Design the barrel of a 112 kN electric cylinder. It joins bearing cover and front flange, guides the piston and takes the thrust in tension and compression. Zero is the rear end; sides are seen from the front.

- The neighbours' faces stand 495 apart. Each has a spigot 139.92 x 8, an O-ring 140 x 2 and a 6 mm dowel 79 below the axis, 9 out. Eight M10 screws per end, evenly spaced on a 158 circle with the dowel midway between two, enter up to 20 mm.
- The piston's bands run in a 140 bore.
- A key 20 wide and 450 long, from 23, lies along the top, its back 70.5 from the axis. Seven M8 x 16 from outside, 41 to 461, with 1 mm sealing rings. It resists 420 N m.
- Right: M12 x 1 switch at 315, 16 deep; M4 clips at 83 and 223. Left: M16 x 1.5 port at 77, M12 x 1 breather at 253.

Stay within 95 of the axis. Hosed down; 120 a year.

Bore, length and screw circles are given; the wall is mine to choose. I take C45 tube, turned to 176 mm, honed inside and nickel-plated. The 18 mm wall puts the 158 mm screw circle in its middle, with 4 mm of steel on each side of an M10 thread, past the O-ring step. Threads run 23 deep. At the ends, less holes and O-ring steps, about 7,300 mm² remain: 112,000 / 7,300 = 15 MPa.

Each end has a counterbore for the O-ring, 143.2 mm and 3 deep, with a 30° lead-in so that the ring is not pinched.

The key lies in a broached flat-bottomed seat, 0.5 mm deep at the middle of its width. The seat runs the full length, so a broach can pass through. Its screw heads sink 12 mm, which leaves 5.5 mm under them.

Side fittings stand on spot faces 86.3 from the axis. The wall is 16.3 mm there, so the 16 mm switch stays clear of the piston.

CAD program (CadQuery, mm):

```python
"""Barrel. It is built along z from its rear end, with its top toward +y and its right side toward +x.

Names that end in _Y or _YS are places along the whole cylinder, whose zero lies 147 mm behind the barrel's rear end.
"""

import math
import cadquery as cq

STROKE, SPARE = 300, 15  # the stroke, and the spare travel at each end up to the bumper
EDGE = 0.5
PITCH = {4: 0.7, 5: 0.8, 6: 1, 8: 1.25, 10: 1.5, 12: 1.75}
CLEAR = {4: 4.5, 5: 5.5, 6: 6.6, 8: 9, 10: 11, 12: 13.5}
COUNTERBORE = {6: 11, 8: 14, 10: 17.5}
DOWEL_SLIP = 6.2
DOWEL_HOLE_L = 13
PLUG_M = 16
GLAND_STEP = 3.2
GLAND_L = 3
GLAND_LEAD_L, GLAND_LEAD_ANGLE = 1, 30  # the counterbore's mouth is wider than the free ring
GLAND_LEAD = GLAND_LEAD_L * math.tan(math.radians(GLAND_LEAD_ANGLE))
BARREL_D, BARREL_L = 176, 495
BARREL_BORE = 140
FLANGE_Y = 642
BARREL_Y = FLANGE_Y - BARREL_L  # the barrel's rear end, from the cylinder's zero
TIE_CIRCLE = 158
TIE_COUNT = 8
TIE_THREAD = 23
BARREL_DOWEL = (0, -TIE_CIRCLE / 2)
KEY_W = 20
KEY_SEAT = 70.5
KEY_PITCH = 70
KEY_SCREWS = 7
KEY_SINK = 12
KEY_SCREW_YS = [FLANGE_Y - 34 - k * KEY_PITCH for k in range(KEY_SCREWS)]
SIDE_SPOT, SIDE_FLAT = 22, 86.3  # spot faces for switches and fittings
THRUST_W = 33.5
THRUST_Y = 7
RIB_W = 12
RIB_Y = THRUST_Y + THRUST_W
SHOULDER_Y = RIB_Y + RIB_W + THRUST_W
COVER_WALL_Y = SHOULDER_Y + 2
COVER_WALL_T = 14
BUMPER_L = 15
BUMPER_SINK = 2
REAR_BUMPER_Y = COVER_WALL_Y + COVER_WALL_T - BUMPER_SINK
NUT_Y = REAR_BUMPER_Y + BUMPER_L + SPARE
NUT_FLANGE_T = 28
PISTON_Y = NUT_Y + NUT_FLANGE_T
SLOT_GREASE_Z = 66
SWITCH_M = 12
TRIP = 4  # past each end of the stroke; from its top speed of 2,000 rpm the motor stops the rod in 5.5 mm more
SWITCH_YS = (NUT_Y - TRIP, NUT_Y + NUT_FLANGE_T + STROKE + TRIP)  # they see the rim of the nut's flange
BREATHER_M = 12
BREATHER_Y = 400
GREASE_PORT_Y = PISTON_Y + SLOT_GREASE_Z  # through this port a needle nozzle reaches the key's nipple with the rod home, and the nut's with the rod 80 out
CLIP_YS = (230, 370)
CLIP_THREAD = 9
CLIP_SPOT = 34


def gland(bore, face, way):
    """The corners of an O-ring's counterbore, from its mouth in the face to the bore; way: 1 or -1, into the piece."""
    d, floor = bore + GLAND_STEP, face + way * GLAND_L
    return [
        (d + 2 * GLAND_LEAD, face),
        (d, face + way * GLAND_LEAD_L),
        (d, floor),
        (bore + 2 * EDGE, floor),
        (bore, floor + way * EDGE),
    ]


def tap_drill(m):
    return round(m - PITCH[m] + 0.01, 1)


def tap_drill_depth(m, depth):
    return depth + math.ceil(3 * PITCH[m])


def stepped_hole(body, places, *steps):
    """Cut holes into the body, against the normal of their workplane: (diameter, depth) for each step."""
    for d, depth in steps:
        body = body.cut(places.circle(d / 2).extrude(-depth))
    return body


spot, wall = BARREL_D / 2 - SIDE_FLAT, (BARREL_D - BARREL_BORE) / 2 + 1

# corners of the half section: (diameter, z)
corners = [
    (BARREL_D - 2 * EDGE, 0),
    (BARREL_D, EDGE),
    (BARREL_D, BARREL_L - EDGE),
    (BARREL_D - 2 * EDGE, BARREL_L),
    *gland(BARREL_BORE, BARREL_L, -1),
    *reversed(gland(BARREL_BORE, 0, 1)),
]
barrel = (
    cq.Workplane("XZ")
    .polyline([(d / 2, z) for d, z in corners])
    .close()
    .revolve(360, (0, 0, 0), (0, 1, 0))
)

# key seat
barrel = barrel.cut(cq.Workplane("XY").box(KEY_W, KEY_SEAT, BARREL_L, centered=(True, False, False)))

# tie screws and dowels in both ends
for end in (cq.Workplane("back"), cq.Workplane("XY", origin=(0, 0, BARREL_L))):
    ties = end.polarArray(TIE_CIRCLE / 2, 180 / TIE_COUNT, 360, TIE_COUNT)
    barrel = stepped_hole(barrel, ties, (10, TIE_THREAD), (tap_drill(10), tap_drill_depth(10, TIE_THREAD)))
    barrel = stepped_hole(barrel, end.pushPoints([BARREL_DOWEL]), (DOWEL_SLIP, DOWEL_HOLE_L))

# key screws along the top
key_screws = cq.Workplane("ZX", origin=(0, BARREL_D / 2, 0)).pushPoints([(y - BARREL_Y, 0) for y in KEY_SCREW_YS])
barrel = stepped_hole(barrel, key_screws, (COUNTERBORE[8], KEY_SINK), (CLEAR[8], wall))

# switch on the right side, grease port and breather on the left
for plane, x, y, m in [
    ("YZ", BARREL_D / 2, SWITCH_YS[1], SWITCH_M),
    ("ZY", -BARREL_D / 2, GREASE_PORT_Y, PLUG_M),
    ("ZY", -BARREL_D / 2, BREATHER_Y, BREATHER_M),
]:
    port = cq.Workplane(plane, origin=(x, 0, y - BARREL_Y))
    barrel = stepped_hole(barrel, port, (SIDE_SPOT, spot), (m, wall))

# for the cable clips
clips = cq.Workplane("YZ", origin=(BARREL_D / 2, 0, 0)).pushPoints([(0, y - BARREL_Y) for y in CLIP_YS])
barrel = stepped_hole(
    barrel,
    clips,
    (CLIP_SPOT, spot),
    (4, spot + CLIP_THREAD),
    (tap_drill(4), spot + tap_drill_depth(4, CLIP_THREAD)),
)

result = barrel
```
